- Stiffens the corner between an upright post and the foot tube it stands on. The post carries a long arm that overhangs to the front, over the foot tube.
- Datum: the corner where the post's front face meets the foot tube's top face. Both tubes are 80 mm wide and flush with each other.
- The foot tube runs 495 mm forward of the corner.
- Another machine frame crosses in front: its beam's face stands 260 mm forward, from 180 to 330 mm up.
- Load: about 15 kN of compression along the brace, if the post's own foot joint is given no credit.
- Indoors; painted with the stand.
- 120 a year.

The crossing beam sets the angle. A 45° brace reaching as high as this one would run straight into it. At 60° to the floor, with 550 mm along its axis, the brace meets the post 476 mm up and the foot 275 mm forward. Level with the beam's lower edge its front face is 217 mm from the post, which leaves 43 mm.

I use 80 x 80 x 4 mm S235 tube, as wide as post and foot, so its sides lie flush with theirs. Its section is about 1,170 mm², and 15 kN gives 13 MPa; the size serves stiffness and long welds, not strength.

The tube is sawn at two angles, 30° off square at the foot and 60° at the post, and needs no other shaping. A 5 mm vent halfway along, on the side that faces the corner, lets air out while the ends are welded shut.

The part in build123d (millimetres):

```python
"""Brace.

The origin lies where its axis meets the foot tube's top, 275 in front of the corner; Z runs up the axis, and the side at +Y faces the corner.
"""

from build123d import *

VENT = 5
BRACE_TUBE, BRACE_L, BRACE_ANGLE = (80, 80, 4), 550, 60
PX = (1, 0, 0)
NX = (-1, 0, 0)
PY = (0, 1, 0)
NY = (0, -1, 0)
PZ = (0, 0, 1)
CUT = Mode.SUBTRACT


def at(x=0, y=0, z=0, up=PZ, along=None):
    """A place whose z points along up; if up is level, its y points to the ceiling unless along says otherwise."""
    along = along or {PX: PY, NX: NY, PY: NX}.get(up, PX)
    return Location(Plane(origin=(x, y, z), x_dir=along, z_dir=up))


def holes(points, d, z0=-1, z1=30, place=Location()):
    with Locations(*[place * Pos(x, y, (z0 + z1) / 2) for x, y in points]):
        Cylinder(d / 2, abs(z1 - z0), mode=CUT)


def tube_section(w, h, wall):
    """Cold-formed hollow section to EN 10219."""
    with BuildSketch() as sketch:
        RectangleRounded(w, h, 2 * wall)
        RectangleRounded(w - 2 * wall, h - 2 * wall, wall, mode=CUT)
    return sketch.sketch


def wall_holes(tube, points, d, side=-1):
    """Holes at (x, z) through the wall of a tube that faces side along y."""
    holes(points, d, -side * (tube[1] / 2 + 1), -side * (tube[1] / 2 - tube[2] - 1), at(up=NY))


half = BRACE_TUBE[1] / 2
with BuildPart() as brace:
    extrude(tube_section(*BRACE_TUBE).moved(Pos(0, 0, -half)), BRACE_L + 4 * half)
    split(bisect_by=Plane.XY.rotated((90 - BRACE_ANGLE, 0, 0)), keep=Keep.TOP)
    split(bisect_by=Plane(Pos(0, 0, BRACE_L) * Rot(-BRACE_ANGLE, 0, 0)), keep=Keep.BOTTOM)
    wall_holes(BRACE_TUBE, [(0, BRACE_L / 2)], VENT, 1)

result = brace.part
```
